Three fire hoses feed the robot's monitor, and this part joins their flows: 120 L/s in all, at up to 1.6 MPa, tested at 2.4 MPa.

The datum is its middle, on the robot's centreline. From the rear come three level pipes of 88.9 mm, one in the middle and one 200 mm to each side. To the front, in the middle, leaves one level pipe of 139.7 mm. All four axes lie at one height and all are welded in. Each end is shut by a welded disc that carries a small valve or sender.

The water may be dirty, or carry foam concentrate. The pipes must come to rest at the right height by themselves while the welder tacks them. Forty a year.

A straight piece of 168 × 5 mm pipe in 304 does it: the size leaves wall above and below a 139.7 mm branch. At the test pressure the hoop stress in the plain pipe is 2.4 × 158 / (2 × 5) = 38 MPa. Beside the outlet the wall also carries the hole's share. Spread over √(163 × 5) = 28.5 mm on each side, with no help from the outlet pipe, that makes 38 × (28.5 + 70.7) / 28.5 = 132 MPa; 304 yields at about 200 MPa. Each outer hose sends 40 L/s along it at only 2 m/s.

It is sawn to 580 mm. The outer branch holes then end 45 mm from the pipe's ends, clear of the discs' welds.

The holes are larger than the pipes: 89.9 mm for the inlets and 141.3 mm for the outlet. I set their centres 0.45 and 0.75 mm high. Each pipe then lies on the bottom of its hole at the right height, and the weld closes the play above. The holes are round and cut straight in to one depth, so the mill needs no saddle-shaped path. The cutter meets only the pipe's wall.

The model, in build123d:

```python
"""Header. The origin is its middle; x runs across the robot, y up and z to the rear."""

from math import dist
from build123d import *

PLATE = 5
SEAM_GAP = 0.05
TUBE_PLAY = 1.6
MAIN_D = 139.7
HEADER_D = 168
HEADER_LENGTH = 580
INLET_PITCH = 200
INLET_D = 88.9


def top(z):
    return Plane.XY.offset(z)


def across(x):
    """Square to the header's length, looking to +x."""
    return Plane.YZ.offset(x)


def row(count, pitch, middle=0):
    return [middle + pitch * (k - (count - 1) / 2) for k in range(count)]


def grid(xs, ys):
    return [(x, y) for x in xs for y in ys]


def bosses(plane, spots, d, depth, mode=Mode.ADD):
    with BuildSketch(plane) as s:
        with Locations(*spots):
            Circle(d / 2)
    extrude(s.sketch, amount=depth, dir=plane.z_dir, mode=mode)


def holes(plane, spots, d, depth):
    bosses(plane, spots, d, -depth, Mode.SUBTRACT)


def chamfered(profile):
    """A half section of (r, z) or (r, z, chamfer) as plain corners."""
    out = []
    for before, p, after in zip([profile[-1], *profile], profile, [*profile[1:], profile[0]]):
        out += [tuple(a + (b - a) * p[2] / dist(p[:2], q[:2]) for a, b in zip(p[:2], q)) for q in (before, after)] if len(p) > 2 else [p]
    return out


def turned(profile, plane=Plane.XY, mode=Mode.ADD):
    """A half section, revolved about the plane's normal."""
    with BuildSketch(Plane(plane.origin, x_dir=plane.x_dir, z_dir=-plane.y_dir)) as s:
        with BuildLine():
            Polyline(*chamfered(profile), close=True)
        make_face()
    revolve(s.sketch, Axis(plane.origin, plane.z_dir), mode=mode)


def ring(bore, d, z0, z1, edge=0):
    c = (edge,) if edge else ()
    return [(bore / 2, z0, *c), (d / 2, z0, *c), (d / 2, z1, *c), (bore / 2, z1, *c)]


INLET_Y = row(3, INLET_PITCH)
MAIN_PLAY = TUBE_PLAY
INLET_PLAY = 1
MAIN_HOLE, INLET_HOLE, MAIN_RISE, INLET_RISE = MAIN_D + MAIN_PLAY, INLET_D + INLET_PLAY, MAIN_PLAY / 2 - SEAM_GAP, INLET_PLAY / 2 - SEAM_GAP

with BuildPart() as p:
    turned(ring(HEADER_D - 2 * PLATE, HEADER_D, -HEADER_LENGTH / 2, HEADER_LENGTH / 2), across(0))
    holes(top(HEADER_D / 2), grid(INLET_Y, [INLET_RISE]), INLET_HOLE, HEADER_D / 2)
    holes(top(0), [(0, MAIN_RISE)], MAIN_HOLE, HEADER_D / 2)

result = p.part
```
